This is the top of a welded column that turns about a vertical axis and carries the gearbox of a tilting mast. Datum: the column's axis, x forward.

- Column: tube 100 × 100 × 5 mm, centred on the axis, welded to the underside.
- Bearing barrel: 84 mm in diameter at its top, pressed in on the axis. It must line up with a second seat at the column's foot.
- Gearbox: stands on top on a flat base 124 mm long and 196 mm wide. Its four M12 threads are at x = −35 and 55 mm, y = ±66 mm; bolts go in from below.
- Load through the gearbox: 820 N m sideways and 740 N m forward at the same time.
- Outdoors, wet; 40 needed a year.

The two moments add at one bolt: 820 / 0.132 / 2 = 3.1 kN and 740 / 0.09 / 2 = 4.1 kN, so 7.2 kN. That bolt stands 16 mm outside the column's wall and bends the plate with 115 N m. Over half the plate's length, 65 mm, a thickness of 12 mm gives 1,560 mm³ and 74 MPa, well within S235.

The plate is 130 × 168 mm. Its middle lies 7 mm forward of the axis, because the bolt pattern is set forward too, and it leaves at least 17 mm from each bolt centre to the edge. The 13.5 mm holes lie outside the column, where a spanner reaches the heads.

It is cut by laser. The 84 mm bore gets its final size after welding, in line with the foot, since welding would pull a finished bore out of true.

The part in CadQuery (millimetres):

```python
"""Pedestal seat."""

import cadquery as cq

BOTH = (-1, 1)
SLEW_X = -213
SEAT_T = 12
BARREL_TOP_D = 84
ROLL_X = -203
ROLL_FEET = [(a * 45, b * 66) for a in BOTH for b in BOTH]
CLEAR = {3: 3.4, 4: 4.5, 5: 5.5, 6: 6.6, 8: 9, 10: 11, 12: 13.5}


def make_pedestal_seat():
    shift = ROLL_X - SLEW_X
    return (
        cq.Workplane("XY")
        .center(shift - 3, 0)
        .rect(130, 168)
        .extrude(SEAT_T)
        .edges("|Z")
        .fillet(8)
        .cut(cq.Workplane("XY").circle(BARREL_TOP_D / 2).extrude(SEAT_T))
        .cut(
            cq.Workplane("XY")
            .pushPoints([(x + shift, y) for x, y in ROLL_FEET])
            .circle(CLEAR[12] / 2)
            .extrude(SEAT_T)
        )
    )


result = make_pedestal_seat()
```
